Floor of the drone's six-sided hub, 12 a year. Angles run from arm 1, radii from the centre, in mm.

Six 12 mm walls stand on it, outer faces 245 out at 0°, 60° and so on. Along each, 239 out, are M6 threads at ±25 and ±75 and 4 mm dowels at ±100.

Hung below: M8 posts at radius 225 (90°, 210°, 330°); load posts, M6 at radii 237 and 253 (30°, 150°, 270°); M4 rods 208 out, ±90 beside each arm line.

Passing through: six 32 mm sockets, radius 150, from 30°; 25 mm grommets at radius 140 (six, from 0°) and 205 (at the load posts).

On top: converters, M4, 103 out and ±30 across at the M8 posts' angles; six M3 studs, radius 52, from 0°.

Each wall pulls outward with 6.2 kN; one load post may pull down with 2 kN. Rain can seep in.

Nearly all of this is holes in a plane, so I laser cut the deck from one 3 mm sheet, with no bends. Only the M3 studs screw into the deck itself: their six holes, drawn at the thread's full 3 mm, are left out of the cutting, drilled to 2.5 mm and tapped. 7075-T6 gives strength for little mass, and paint protects it.

The outline is a hexagon 506 mm across flats, 8 mm outside the walls, with corners rounded to 20 mm. Against the walls' pull, the ring of sockets and grommets is the weakest place. About 563 mm of metal is left between the holes, so six pulls of 6.2 kN give 37,200 / (563 · 3) = 22 MPa, far below yield. A load post works the deck harder, because it bends it. The middle of its two screws lies 21 mm inside two walls, which take 1 kN each. With the deck held flat at wall and post, a strip 30 mm wide, about the width of the post, bears 1,000 · 21 / 2 = 10,500 N mm, which gives 6 · 10,500 / (30 · 3²) = 233 MPa, about half of yield.

Wall screws get 6.6 mm holes, while the dowel holes are only 0.1 mm over size, so that the dowels place the walls. Four screws a side could slip at 6.2 kN, so the walls are bonded as well. Three 4 mm holes at radius 190 let water out.

The model, in build123d:

```python
"""Lower deck."""

import math
from functools import cache
from build123d import *

PLATE = 3  # decks, carrier and brackets
CLEAR = {3: 3.4, 4: 4.5, 5: 5.5, 6: 6.6, 8: 9}  # clearance holes by thread
HUB_R = 245  # to the faces that the arms are bolted on
HUB_Z = 930
WALL_H, WALL_T = 264, 12
DECK_R = 253
DECK_Z = HUB_Z - WALL_H / 2 - PLATE  # underside of the lower deck
DECK_SCREWS = (-75, -25, 25, 75)  # along each wall
WALL_DOWELS, WALL_DOWEL = (-100, 100), (4, 10, 0.1)  # along each wall; diameter, length, play in the deck
WEEP_D, DECK_WEEP_R = 4, 190  # hub and arms are shut above and drained below
ARM_PLUG_R, ARM_PLUG_D = 150, 32
SIGNAL_R = 140  # one grommet over each battery socket
CONVERTER_R, CONVERTER_PITCH = 103, 60
INTERFACE_PCD = 104
POST_R = 225
HANGER_Y = 90
HANGER_X = (312, 208)
HOOK_AT = (322, 612)
RELEASE_POST_X = -77
RELEASE_SCREWS = (-8, 8)
RELEASE_LEAD_R = 205  # one grommet in the deck passes both leads with their plug
GROMMET = (25, 19)


def polar(radius, angle):
    return radius * math.cos(math.radians(angle)), radius * math.sin(math.radians(angle))


def circle_of(count, radius, first=0):
    return [polar(radius, first + 360 / count * k) for k in range(count)]


def turned_by(angle, points):
    return [tuple(Vector(*p).rotate(Axis.Z, angle))[:2] for p in points]


def all_round(count, points, first=0):
    return [p for k in range(count) for p in turned_by(first + 360 / count * k, points)]


def pair(pitch, y=0):
    return [(pitch / 2, y), (-pitch / 2, y)]


LEGS = [Rot(0, 0, 90 + 120 * k) for k in range(3)]
DECK_HOLES, DECK_DOWELS = [all_round(6, [(HUB_R - WALL_T / 2, u) for u in row]) for row in (DECK_SCREWS, WALL_DOWELS)]
POST_HOLES = circle_of(3, POST_R, 90)
RELEASE_HOLES = all_round(3, [(HOOK_AT[0] + RELEASE_POST_X + x, 0) for x in RELEASE_SCREWS], 30)
RELEASE_LEADS = circle_of(3, RELEASE_LEAD_R, 30)
HANGER_FEET, HANGER_HEADS = [all_round(6, [(x, HANGER_Y), (x, -HANGER_Y)]) for x in HANGER_X]
CONVERTERS = [leg * Pos(CONVERTER_R, 0, DECK_Z + PLATE) * Rot(0, 0, 90) for leg in LEGS]
CONVERTER_HOLES = [tuple((place * Pos(at)).position)[:2] for place in CONVERTERS for at in pair(CONVERTER_PITCH)]
INTERFACE_HOLES = circle_of(6, INTERFACE_PCD / 2)


def holes(diameter, points):
    """A sketch of equal circles."""
    with BuildSketch(mode=Mode.PRIVATE) as circles:
        with Locations(*points):
            Circle(diameter / 2)
    return circles.sketch


@cache
def deck_outline():
    with BuildSketch(mode=Mode.PRIVATE) as deck:
        RegularPolygon(DECK_R, 6, major_radius=False, rotation=30)
        fillet(deck.vertices(), 20)
        add(holes(CLEAR[6], DECK_HOLES), mode=Mode.SUBTRACT)
        add(holes(WALL_DOWEL[0] + WALL_DOWEL[2], DECK_DOWELS), mode=Mode.SUBTRACT)
    return deck.sketch


@cache
def make_lower_deck():
    with BuildPart() as deck:
        with BuildSketch():
            add(deck_outline())
            add(holes(CLEAR[8], POST_HOLES), mode=Mode.SUBTRACT)
            add(holes(CLEAR[6], RELEASE_HOLES), mode=Mode.SUBTRACT)
            add(holes(ARM_PLUG_D + 0.5, circle_of(6, ARM_PLUG_R, 30)), mode=Mode.SUBTRACT)
            add(holes(GROMMET[0], circle_of(6, SIGNAL_R) + RELEASE_LEADS), mode=Mode.SUBTRACT)
            add(holes(CLEAR[4], CONVERTER_HOLES + HANGER_HEADS), mode=Mode.SUBTRACT)
            add(holes(WEEP_D, circle_of(3, DECK_WEEP_R, 90)), mode=Mode.SUBTRACT)
            add(holes(3, INTERFACE_HOLES), mode=Mode.SUBTRACT)
        extrude(amount=PLATE)
    return deck.part


result = make_lower_deck()
```
